- Rear end of a servo motor: carries the rear bearing, encoder and cable connector.
- Datum: joint face z = 0, +z rearward, +y up, from the shaft axis.
- Motor body: 190 square, its four corners cut away where x and y both pass 63, to leave room for the motor's mounting bolts; this part must keep them clear too. Mouth 176 H7, 12 deep; M8 threads at (±86, ±53), 5 mm dowel at (−53, −86).
- Bearing 30 x 72 x 19 from z = −13.5; it must slide. A spring behind it, 3 high when fitted, pushes with 200 N.
- Encoder: 58 pilot, 65 flange seated at z = 18 on a 0.5 shim, which is picked from 0 to 0.75 at assembly; clamp with three M4 on an 80 circle. Its plug enters from above at z = 32.
- Cover at z = 68.5: 104 spigot, 7 long; four M4 on a 116 circle.
- Connector: 40 square, centred at z = 27.5, seated 96.6 above the axis, M4 on a 30 square.
- Inside: three looped phase leads and an M4 earth point.
- Radial load 550 N. IP67. 2,000 a year.

So many seats and pockets in one piece point to a casting: A356 from a permanent mould, treated to T6, with a slide for the connector's pad.

An 87 mm hub reaches forward round the bearing. Its seat is 72.01, so the ring slides, and an O-ring groove in the seat keeps the ring from creeping when the aluminium is warm. Spigot and bearing seat are turned together.

Behind them a tube of about 7 mm wall shields the encoder. A 66 mm recess, 0.5 deep, takes the shim. Round the tube runs a pocket of 164 mm for the leads. Its six ribs leave the arc from 45 to 180 degrees open, where the loops lie.

The pad has a 28 mm hole for the leads, and an 18 mm hole through the tube lets the encoder's plug pass. The M8 heads sit in counterbores at z = 51.5 that break out sideways.

The four corners aren't quite clear. At the joint face the sides of the top and bottom arms stand at x = ±64, 1 mm past the motor body's, and their draft brings them back to 63 only at z = 57. The mounting bolts, M12 on a 215 circle, still pass: centred at x = 76, their 20 mm heads reach in to 66. To keep the corners clear, the arms' sides must come in by 1 mm.

CAD program (CadQuery, mm):

```python
"""Rear housing."""

import math
import cadquery as cq

FRAME = 190
CROWN_R = 2000
RECESS, RECESS_R, EDGE = 63, 10, 4  # corner recess: wall from the axis, root radius, chamfer
TIE_LONG, TIE_SHORT = 86, 53
REAR_TIES = [(-TIE_LONG, TIE_SHORT), (TIE_LONG, TIE_SHORT), (TIE_LONG, -TIE_SHORT), (-TIE_LONG, -TIE_SHORT)]
TIE_CLEAR = 9
REAR_DOWEL = (-TIE_SHORT, -TIE_LONG)
DOWEL_IN = 7
DOWEL_DRILL = 4.8
DOWEL_FREE = 5.1
STOCK, CORE_DRAFT, BLEND, LEAD = 1.5, 2, 2, 0.5  # machining stock, draft of cores, cast fillet, lead-in chamfer
SPIGOT_L = 8
SPIGOT_PLAY = 0.03
GROOVE_W = 2.7
GROOVE_DEPTH = 1.5
GROOVE_AT = 4
SEAL_LEAD, SEAL_LEAD_L = 0.8, 2.2  # 20 degree mouth of a bore, wider than its O-ring
TAP_DRILL = {3: 2.5, 4: 3.3, 5: 4.2, 6: 5, 8: 6.8, 12: 10.2}
FLANGE_T = 17.5
RIB_T = 5
REAR_BEARING, REAR_BEARING_X = (30, 72, 19), 329  # 6306
SEAT_PLAY = 0.02
REAR_BEARING_SEAT = REAR_BEARING[1] + 0.01
CREEP_GROOVE_D, CREEP_X = 75.5, REAR_BEARING_X + REAR_BEARING[2] / 2  # an O-ring, squeezed 12%, keeps the floating ring from creeping and lets it slide
WAVE_FITTED = 3
HOUSING_L = 325
REAR_SEAT_D = 176
REAR_X = FLANGE_T + HOUSING_L
REAR_L, REAR_DRAFT, END_SLOPE, END_FLAT_R, END_R, TOP_RIM_R = 68.5, 1, 10, 71, 8, 10
STEP_FLOOR, STEP_FROM, STEP_FLARE, STEP_R, STEP_BLEND = 58, 40, 7, 8, 4  # lowered corners round the screws
HEAD_BORE = 18
HEAD_SEAT = 51.5
HEAD_OPEN = 30
PAD, PAD_AT, PAD_TOP, PAD_CORNER = 40, 27.5, 96.6, 1
PAD_PITCH, PAD_TAP, PAD_DRILL, LEAD_HOLE, SIGNAL_HOLE, SIGNAL_AT = 30, 9, 12, 28, 18, 32  # the encoder plug passes both holes
REAR_HUB_D, REAR_HUB_END, REAR_POCKET_D, REAR_POCKET_END = 87, -14.5, 164, 53
TUBE_D, CHAMBER_D, ENCODER_FACE, ENCODER_PAD_D = 111, 101, 18, 92
REAR_RIBS, REAR_RIB_TOP = (0, 45, 180, 225, 270, 315), 22  # the leads loop between 45 and 180 degrees
SPRING_FLOOR = REAR_BEARING_X + REAR_BEARING[2] + WAVE_FITTED - REAR_X
EARTH_R, EARTH_ANGLE, EARTH_BOSS_D, EARTH_FACE = 69, 45, 12, 14
M4_TAP = 9
M4_DRILL = 12
COVER_SEAT_D = 104
COVER_SPIGOT_L = 7
COVER_PCD = 116
COVER_SCREWS = 4
ENCODER_D = 58
SHIM_SEAT_D = 66
SHIM_T = 0.5
SHIM_FLOOR = ENCODER_FACE - SHIM_T
CLAMP_PCD = 80
CLAMP_SCREWS = 3


def tan(degrees):
    return math.tan(math.radians(degrees))


def polar(r, degrees):
    return r * math.cos(math.radians(degrees)), r * math.sin(math.radians(degrees))


def circle_of(pcd, count, start=45):
    return [polar(pcd / 2, start + 360 * k / count) for k in range(count)]


def crown(across, inset=0):
    """Distance of a crowned side from the axis."""
    return FRAME / 2 - CROWN_R + math.sqrt((CROWN_R - inset) ** 2 - across**2)


def outline(points, plane=cq.Plane.named("XZ")):
    """A closed wire through (a, b) or (a, b, corner radius); on XZ it is the half section of a round piece."""
    wire = cq.Wire.makePolygon([plane.toWorldCoords(p[:2]) for p in points], close=True)
    face = cq.Face.makeFromWires(wire)
    for a, b, radius in (p for p in points if len(p) == 3):
        spot = plane.toWorldCoords((a, b))
        corner = min(face.Vertices(), key=lambda v: (v.Center() - spot).Length)
        face = face.fillet2D(radius, [corner])
    return face.outerWire()


def turned(points):
    """A round piece from its half section."""
    return cq.Workplane("XZ").add(outline(points)).toPending().revolve(360, (0, 0), (0, 1))


def ruled(wires):
    """A solid with straight sides from wire to wire."""
    return cq.Workplane(obj=cq.Solid.makeLoft(wires, True))


def spigot(d, root, tip, play=SPIGOT_PLAY):
    """Half section of a spigot from its root to its tip, with O-ring groove and lead-in."""
    r, way = (d - play) / 2, math.copysign(1, tip - root)
    near, far = (root + way * (GROOVE_AT + s * GROOVE_W / 2) for s in (-1, 1))
    floor = d / 2 - GROOVE_DEPTH
    return [(r, root), (r, near), (floor, near), (floor, far), (r, far), (r, tip - way * LEAD), (r - LEAD, tip)]


def blind_hole(d, depth, drill, drilled):
    """A tapped or reamed hole down from z = 0."""
    return turned([(0, 0), (d / 2, 0), (d / 2, -depth), (drill / 2, -depth), (drill / 2, -drilled), (0, -drilled - drill / 2 / tan(70))])


def tapped(d, thread, drilled):
    return blind_hole(d, thread, TAP_DRILL[d], drilled)


def dowel_hole(d):
    return blind_hole(d, DOWEL_IN, DOWEL_DRILL, DOWEL_IN + LEAD)


def holes(plane, points, hole):
    """The same hole at each of the points on a face."""
    return cq.Workplane(plane).pushPoints(points).eachpoint(lambda loc: hole.val().moved(loc), True)


def facing(z, way=1):
    """The face at height z, looking up or down, with x and y as the piece's when it looks up."""
    return cq.Plane((0, 0, z), (1, 0, 0), (0, 0, way))


def under(points):
    """Points as seen on a face that looks down."""
    return [(x, -y) for x, y in points]


def crowned_square(z, inset=0):
    far = crown(crown(FRAME / 2, inset), inset)
    sides = cq.Workplane(facing(z)).moveTo(*polar(far * math.sqrt(2), -45))
    for a in range(0, 360, 90):
        sides = sides.threePointArc(polar(FRAME / 2 - inset, a), polar(far * math.sqrt(2), a + 45))
    return sides.wire().val()


def corner_recess(z, inset=0):
    """A corner that leaves room for a mounting bolt."""
    wall, far = RECESS - inset, FRAME / 2 + EDGE
    lip = crown(RECESS - EDGE) - EDGE - inset
    return outline([(far, far), (wall, far), (wall, wall, RECESS_R + inset), (lip, wall), (far, wall - (far - lip))], facing(z))


def rib(inner, outer, top, root):
    """A drafted radial rib along x, from its free edge at top to its root."""
    spread = abs(top - root) * tan(CORE_DRAFT)
    section = [(-RIB_T / 2, top), (RIB_T / 2, top), (RIB_T / 2 + spread, root), (-RIB_T / 2 - spread, root)]
    return cq.Workplane("YZ", origin=(inner, 0, 0)).polyline(section).close().extrude(outer - inner)


def inside_edges(part, within):
    """The sharp inside edges of a casting, up to a distance from its axis."""
    def hollow(edge):
        spot = edge.positionAt(0.5)
        if math.hypot(spot.x, spot.y) >= within:
            return False
        faces = edge.ancestors(part, "Face").Faces()
        a, b = faces[0].normalAt(spot).normalized(), faces[-1].normalAt(spot).normalized()
        return math.degrees(a.getAngle(b)) > 20 and part.isInside(spot + (a - b).normalized() * 0.05)

    return [edge for edge in part.Edges() if hollow(edge)]


def end_height(r):
    """The rear housing's coned end at radius r."""
    return REAR_L - (r - END_FLAT_R) * tan(END_SLOPE)


def upright_bar():
    """What bounds the top and bottom arms of the rear housing: their chamfer runs round the end."""
    def side(out):
        x, top = RECESS - EDGE, crown(RECESS - EDGE) + out
        tip, waist = (end_height(math.hypot(x, y)) + out for y in (crown(x), STEP_FROM))
        corner, foot = top - tip * tan(REAR_DRAFT), top + EDGE * tan(REAR_DRAFT)
        half = [(foot, -EDGE), (corner, tip + 0.3 - out * tan(END_SLOPE), END_R + out), (STEP_FROM / 2, waist + STEP_FROM / 2 * tan(END_SLOPE) * 0.7 + 0.3)]
        return [*half, *((-p[0], *p[1:]) for p in half[::-1])]

    planes = [(cq.Plane((s * (RECESS - EDGE - out), 0, 0), (0, 1, 0), (1, 0, s * tan(REAR_DRAFT))), out)
              for s, out in ((-1, -EDGE - 1), (-1, EDGE), (1, EDGE), (1, -EDGE - 1))]
    return ruled([outline(side(out), plane) for plane, out in planes])


def on_step(e):
    """Whether an edge lies round the floors of the rear housing's lowered corners."""
    return all(abs(e.positionAt(k).z - STEP_FLOOR) < 0.01 for k in (0, 0.5, 1))


def rear_skin():
    """The rear housing's outer shape as one solid, from the parting to the cover's seat."""
    low, high = -STOCK, REAR_L + STOCK
    inset = [(z, z * tan(REAR_DRAFT)) for z in (low, high + 1)]
    far = FRAME / 2 + EDGE
    step = ruled([outline([(far, far), (wall, far), (wall, y, radius), (far, y)], facing(z))
                  for z, wall, y, radius in ((STEP_FLOOR, RECESS - EDGE - 1, STEP_FROM, STEP_R), (high + 1, RECESS - EDGE - 3, STEP_FROM - STEP_FLARE - 1, 2 * STEP_R))])
    block = cq.Workplane("XY", origin=(RECESS - 2 * EDGE, RECESS + RECESS_R + 2, low)).box(FRAME / 4, FRAME / 4, high - low + 1, centered=False)
    corners = ruled([corner_recess(z, i) for z, i in inset]).union(step).union(block).cut(upright_bar())

    skin = ruled([crowned_square(z, i) for z, i in inset])
    skin = skin.intersect(turned([(0, low), (FRAME, low), (FRAME, end_height(FRAME)), (END_FLAT_R, REAR_L), (END_FLAT_R - LEAD, high), (0, high)]))
    for axis, radius in ((cq.Vector(0, 1, 0), TOP_RIM_R), (cq.Vector(1, 0, 0), END_R)):
        skin = skin.edges().filter(
            lambda e: STEP_FLOOR < e.positionAt(0.5).z < REAR_L - 1 and e.Length() > FRAME / 2 and abs(e.positionAt(0.5).dot(axis)) > TIE_LONG + EDGE
        ).fillet(radius)
    for corner in (corners, corners.mirror("YZ")):
        skin = skin.cut(corner).cut(corner.rotate((0, 0, 0), (0, 0, 1), 180))
    skin = skin.edges().filter(lambda e: on_step(e) and abs(e.positionAt(0.5).y) < STEP_FROM + 1).fillet(STEP_BLEND)
    return skin.edges().filter(lambda e: on_step(e) and abs(e.positionAt(0.5).x) < RECESS + LEAD and e.Length() > RECESS_R).fillet(BLEND)


def pad_face(y):
    """A face on top of the rear housing, about the connector's axis."""
    return cq.Plane((0, y, PAD_AT), (1, 0, 0), (0, 1, 0))


PAD_SCREWS = circle_of(PAD_PITCH * math.sqrt(2), 4)


def rear_casting():
    """The rear housing as it leaves the die, with its machining stock."""
    slope, joint, top = tan(CORE_DRAFT), -STOCK, REAR_L + STOCK
    rim, hub, floor = -SPIGOT_L - STOCK, REAR_HUB_END - STOCK, SPRING_FLOOR - STOCK
    seat, pocket, tube, boss, chamber = REAR_SEAT_D / 2 + STOCK, REAR_POCKET_D / 2, TUBE_D / 2, REAR_HUB_D / 2, CHAMBER_D / 2
    bore, eye, pad, well = REAR_BEARING[1] / 2 - STOCK, ENCODER_D / 2 - STOCK, ENCODER_PAD_D / 2, ENCODER_FACE - 1
    casting = (
        rear_skin()
        .cut(cq.Workplane("XY").circle(pocket + 2).extrude(REAR_POCKET_END + 2, both=True))
        .cut(cq.Workplane("XY").circle(chamber + 2).extrude(2 * REAR_L, both=True))
    )
    casting = casting.union(turned(
        [(eye, floor), (bore - (floor - hub) * slope, floor, 2), (bore, hub), (boss, hub), (boss + (1 - hub) * slope, 1, 5), (tube, well - 4, 5),
         (tube + (REAR_POCKET_END - well + 4) * slope, REAR_POCKET_END), (pocket - (REAR_POCKET_END - rim) * slope, REAR_POCKET_END), (pocket, rim), (seat, rim), (seat + 0.5, joint, BLEND),
         (seat + 3, joint), (seat + 0.5, 1), (seat + 0.5, STEP_FLOOR - 1), (chamber + 4, STEP_FLOOR), (chamber + 4, top), (chamber, top), (chamber - (top - well) * slope, well), (pad + 1, well), (pad, ENCODER_FACE + STOCK),
         (eye - 0.5, ENCODER_FACE + STOCK)]))
    for angle in REAR_RIBS:
        casting = casting.union(rib(tube - 1, pocket + 1, REAR_RIB_TOP, REAR_POCKET_END + 1).rotate((0, 0, 0), (0, 0, 1), angle))
    length = REAR_POCKET_END + 1 - EARTH_FACE + STOCK
    earth = cq.Solid.makeCone(EARTH_BOSS_D / 2, EARTH_BOSS_D / 2 + length * slope, length, cq.Vector(*polar(EARTH_R, EARTH_ANGLE), EARTH_FACE - STOCK), cq.Vector(0, 0, 1))
    casting = casting.union(cq.Workplane(obj=earth))

    def in_pocket(e):
        spot = e.positionAt(0.5)
        return math.hypot(spot.x, spot.y) > tube and spot.z < REAR_POCKET_END + 1

    casting = casting.newObject([e for e in inside_edges(casting.val(), pocket + 1) if in_pocket(e)]).fillet(BLEND)
    return casting.union(cq.Workplane(pad_face(PAD_TOP + STOCK)).rect(PAD, PAD).extrude(-4 * STOCK).edges("|Y").chamfer(PAD_CORNER))


def head_exit(x, y):
    """Where a rear screw's counterbore has run out of the side."""
    out = polar(HEAD_BORE, HEAD_OPEN)
    return x + math.copysign(out[0], x), y + math.copysign(out[1], y)


bore, eye, mouth = REAR_BEARING_SEAT / 2, (ENCODER_D + SEAT_PLAY) / 2, COVER_SEAT_D / 2
hub, depth = REAR_HUB_D / 2 + 3, REAR_L - COVER_SPIGOT_L - 1

housing = rear_casting()
housing = housing.cut(turned([(FRAME, 0), *spigot(REAR_SEAT_D, 0, -SPIGOT_L), (hub, -SPIGOT_L), (hub, REAR_HUB_END), (0, REAR_HUB_END), (0, -REAR_L), (FRAME, -REAR_L)]))
housing = housing.cut(turned(
    [(0, REAR_HUB_END), (bore + LEAD, REAR_HUB_END), (bore, REAR_HUB_END + LEAD), (bore, SPRING_FLOOR), (eye, SPRING_FLOOR), (eye, SHIM_FLOOR - LEAD), (eye + LEAD, SHIM_FLOOR),
     (SHIM_SEAT_D / 2, SHIM_FLOOR), (SHIM_SEAT_D / 2, ENCODER_FACE),
     (ENCODER_PAD_D / 2 + 1, ENCODER_FACE), (ENCODER_PAD_D / 2 + 1, depth), (mouth, depth), (mouth, REAR_L - SEAL_LEAD_L), (mouth + SEAL_LEAD, REAR_L), (FRAME, REAR_L), (FRAME, 2 * REAR_L), (0, 2 * REAR_L)]))
housing = housing.cut(cq.Workplane(facing(CREEP_X - REAR_X)).circle(CREEP_GROOVE_D / 2).extrude(GROOVE_W / 2, both=True))

for x, y in REAR_TIES:
    slot = cq.Workplane("XY", origin=(*head_exit(x, y), HEAD_SEAT)).slot2D(3 * HEAD_BORE, HEAD_BORE, math.copysign(HEAD_OPEN, x * y))
    housing = housing.cut(slot.extrude(REAR_L - HEAD_SEAT))
housing = housing.cut(cq.Workplane("XY").pushPoints(REAR_TIES).circle(TIE_CLEAR / 2).extrude(REAR_L))

housing = (
    housing
    .cut(holes(facing(REAR_L), circle_of(COVER_PCD, COVER_SCREWS), tapped(4, M4_TAP, M4_DRILL - 1)))
    .cut(holes(facing(ENCODER_FACE), circle_of(CLAMP_PCD, CLAMP_SCREWS, 30), tapped(4, M4_TAP, M4_DRILL)))
    .cut(holes(facing(0, -1), under([REAR_DOWEL]), dowel_hole(DOWEL_FREE)))
)

earth_at = under([polar(EARTH_R, EARTH_ANGLE)])
housing = (
    housing
    .cut(cq.Workplane(facing(EARTH_FACE, -1)).pushPoints(earth_at).circle(EARTH_BOSS_D / 2 + 2).extrude(2 * STOCK))
    .cut(holes(facing(EARTH_FACE, -1), earth_at, tapped(4, M4_TAP, M4_DRILL)))
)

pad_top = pad_face(PAD_TOP)
housing = (
    housing
    .cut(cq.Workplane(pad_top).rect(2 * PAD, 2 * PAD).extrude(2 * STOCK))
    .cut(cq.Workplane(pad_top).circle(LEAD_HOLE / 2).extrude(-(PAD_TOP - REAR_POCKET_D / 2 + 6)))
    .cut(holes(pad_top, PAD_SCREWS, tapped(4, PAD_TAP, PAD_DRILL)))
    .cut(cq.Workplane(pad_top).center(0, PAD_AT - SIGNAL_AT).circle(SIGNAL_HOLE / 2).extrude(-(PAD_TOP - ENCODER_PAD_D / 2)))
)

result = housing
```
